Behind a robot's elbow, four cables lie in a free bow that moves as the forearm rolls. This part closes the housing over them.

- Seat, measured from the forearm axis: an arc of R64 above, sides running down to R26 corners centred at (±18, −72) mm, and an R150 arc below.
- M4 tapped holes, 10 mm deep, at (±39, 40) and (±42, −56).
- A gasket of 0.8 mm squeezed thickness lies between.
- The cables reach 25 mm behind the seat, 14 mm above the axis. Cable plugs below the axis reach 18 mm.
- Nothing inside may chafe the cables.
- Mechanics take it off to tension a belt or part the plugs.
- Splashed coolant, dust and occasional knocks.
- Yearly need: 400.

The seat's outline is neither round nor straight, and the cables need depth behind it. A sand casting gives that shape without a costly tool at 400 a year. I use A356 with a 4 mm wall, cast over a core, faced at the mouth, drilled and painted.

The dome is 34 mm deep outside and 30 mm inside. With the gasket, the cables keep nearly 6 mm to the back wall. The rear edge is rounded to R24 outside and R20 inside, so the moving bow meets no corner. The sides have 3° of draft.

Four bosses of about 7 mm radius carry the screws. They stand outside the cables' path. Each is counterbored to 23 mm below the dome's back, which is about 16 mm deep where it enters the rounded edge, so the head bears 11 mm above the mouth. An M4 × 20 then reaches about 8 mm into the housing, and the heads lie out of the way of knocks.

CAD program (build123d, mm):

```python
"""Elbow rear cover."""

import functools
import math
from typing import NamedTuple
from build123d import *

ELBOW_OFFSET = 180  # J3 to the forearm's axis
FOREARM_LENGTH = 680  # along that axis to the wrist centre
STOCK = 3  # on the machined faces of castings
DRAFT = 1.5
PITCH = {3: 0.5, 4: 0.7, 5: 0.8, 6: 1, 8: 1.25, 10: 1.5, 12: 1.75}
TAP_DRILL = {3: 2.5, 4: 3.3, 5: 4.2, 6: 5, 8: 6.8, 10: 8.5, 12: 10.2}
CLEAR = {3: 3.4, 4: 4.5, 5: 5.5, 6: 6.6, 8: 9, 10: 11, 12: 13.5}
DRILL_POINT, JIG_POINT = 140, 118  # on the machining centre and on the drill press
FLIP = Rot(180, 0, 0)
WAYS = {"+X": (1, 0, 0), "-X": (-1, 0, 0), "+Y": (0, 1, 0), "-Y": (0, -1, 0), "+Z": (0, 0, 1), "-Z": (0, 0, -1)}


def facing(way, x=0, y=0, z=0):
    """The plane through x, y, z that looks that way. Its own x is the piece's X, or Y where it looks along X."""
    return Plane(origin=(x, y, z), x_dir=(0, 1, 0) if "X" in way else (1, 0, 0), z_dir=WAYS[way])


def polar(radius, angle, about=(0, 0)):
    return about[0] + radius * math.cos(math.radians(angle)), about[1] + radius * math.sin(math.radians(angle))


def rise(run, angle):
    return run * math.tan(math.radians(angle))


class Holes(NamedTuple):
    """A set of like holes that enter a plane. kind: "drilled", "tapped" or "reamed". sink: diameter and depth of a counterbore."""
    plane: Plane
    points: list
    d: float
    depth: float
    kind: str = "drilled"
    through: bool = False
    sink: tuple = None
    pitch: float = None
    point: float = DRILL_POINT

    @property
    def lead(self):
        return self.pitch or PITCH[self.d]

    @property
    def drill(self):
        if self.kind == "tapped":
            return self.d - self.pitch if self.pitch else TAP_DRILL[self.d]
        return self.d - 0.2 if self.kind == "reamed" else self.d

    @property
    def drill_depth(self):
        if self.through or self.kind == "drilled":
            return self.depth
        return self.depth + (3 * self.lead if self.kind == "tapped" else 0.5 if self.point == JIG_POINT else 1.5)

    def places(self, lift=0):
        """Where a screw's head bears in each hole."""
        return [self.plane.location * Pos(x, y, lift - (self.sink[1] if self.sink else 0)) for x, y in self.points]

    def exits(self):
        """The same for screws that go in from the far end."""
        return [self.plane.location * Pos(x, y, -self.depth) * FLIP for x, y in self.points]


def turned(profile):
    """The half section (radius, z) of a round piece, to be revolved about Z. A third number is a chamfer on that corner."""
    points = []
    for before, corner, after in zip(profile[-1:] + profile[:-1], profile, profile[1:] + profile[:1]):
        here = Vector(corner[:2])
        points += [here + (Vector(other[:2]) - here).normalized() * corner[2] for other in (before, after)] if len(corner) > 2 else [here]
    return Face(Wire.make_polygon([(p.X, 0, p.Y) for p in points]))


def drill(*sets):
    """Cuts sets of holes in the part being built. A blind hole ends in the drill's point."""
    for holes in sets:
        r, core, deep = holes.d / 2, holes.drill / 2, holes.drill_depth
        top, sunk = (holes.sink[0] / 2, holes.sink[1]) if holes.sink else (r, 0)
        wall = [(top, 0), (top, -sunk), (r, -sunk)] if holes.sink else [(r, 0)]
        if holes.through:
            foot = [(r, -deep), (0, -deep)]
        else:
            foot = [(r, -holes.depth), (core, -holes.depth)] * (core < r) + [(core, -deep), (0, -deep - rise(core, 90 - holes.point / 2))]
        tool = Solid.revolve(turned([(0, 0), *wall, *foot]), 360, Axis.Z)
        add([holes.plane.location * Pos(x, y) * tool for x, y in holes.points], mode=Mode.SUBTRACT)


def boss(plane, points, radius, height, draft=DRAFT, mode=Mode.ADD):
    """Round drafted bosses that stand on a plane, in the part being built."""
    add([plane.location * Pos(x, y) * Solid.make_cone(radius, radius - rise(height, draft), height) for x, y in points], mode=mode)


def skim(plane, width, height=None, radius=0, at=(0, 0), up=2 * STOCK):
    """Faces the part being built down to a plane, within a circle or a rounded rectangle."""
    with BuildSketch(plane) as patch:
        with Locations(at):
            if height is None:
                Circle(width / 2)
            elif radius:
                RectangleRounded(width, height, radius)
            else:
                Rectangle(width, height)
    extrude(patch.sketch, amount=up, mode=Mode.SUBTRACT)


HEAD_R = 64
HEAD_REAR_X = 18
ELBOW_ROWS = [(HEAD_REAR_X - STOCK, 108, 18, 26), (45, 86, 21, 26), (80, 62, 21, 27), (120, 72, 22, 24), (165, 91, 23, 20), (190, 105, 13, 26), (206, 113, 4, 30)]  # x; height, half spacing and radius of the two lower corners
KEEL_R = 150
COVER_WALL = 4
REAR_DEPTH, REAR_EDGE, REAR_BOSS_R = 34, 24, 7
REAR_SCREWS = [(39, 40), (-39, 40), (-42, -56), (42, -56)]  # from the forearm's axis


def seen_from_behind(points):
    return [(x, -y) for x, y in points]


REAR_HOLES = Holes(Plane.XY.offset(REAR_DEPTH), REAR_SCREWS, CLEAR[4], REAR_DEPTH, through=True, sink=(8, REAR_DEPTH - 11))


def drafted(face, height, draft=DRAFT):
    return Solid.extrude_taper(face if face.normal_at().Z > 0 else -face, (0, 0, height), draft)


def egg(z, half, radius, inset=0):
    """A section of the elbow, the forearm's axis at the origin: round above, two rounded corners at height z below."""
    low, top, r, keel = Vector(half, z - ELBOW_OFFSET), HEAD_R - inset, radius - inset, KEEL_R - inset
    out = Vector(polar(1, math.degrees(math.atan2(low.Y, low.X) + math.acos((top - r) / low.length))))
    centre = Vector(0, low.Y + math.sqrt((keel - r) ** 2 - half ** 2))
    down = (low - centre).normalized()
    a, b, c, d = out * top, low + out * r, low + (out + down).normalized() * r, low + down * r
    other = lambda p: Vector(-p.X, p.Y)
    arc, line = Edge.make_three_point_arc, Edge.make_line
    return Face(Wire([arc(a, (0, top), other(a)), line(other(a), other(b)), arc(other(b), other(c), other(d)), arc(other(d), centre - (0, keel), d), arc(d, c, b), line(b, a)]))


def rear_blank(inset=0):
    """The dome over the elbow's rear, mouth on z = 0, the forearm's axis at the origin; with an inset, its room."""
    with BuildPart() as dome:
        add(Pos(0, 0, -STOCK) * drafted(egg(*ELBOW_ROWS[0][1:], inset), REAR_DEPTH + STOCK - inset, 2 * DRAFT))
        fillet(dome.edges().group_by(Axis.Z)[-1], REAR_EDGE - inset)
    return dome.part


def cover_room(blank, screws, radius, depth):
    """The room of a cover, round a boss at each screw."""
    with BuildPart() as room:
        add(blank(COVER_WALL))
        boss(facing("-Z", z=depth), seen_from_behind(screws), radius + rise(depth, DRAFT), depth + STOCK + 1, mode=Mode.SUBTRACT)
    return room.part


@functools.cache
def rear_core():
    return cover_room(rear_blank, REAR_SCREWS, REAR_BOSS_R, REAR_DEPTH)


def lift(z):
    return Pos(0, 0, z)


body = rear_blank()
core = rear_core()
holes = REAR_HOLES

with BuildPart() as cover:
    add(body)
    add(core, mode=Mode.SUBTRACT)
    skim(facing("-Z"), 4 * FOREARM_LENGTH)
    drill(holes)

result = cover.part
```
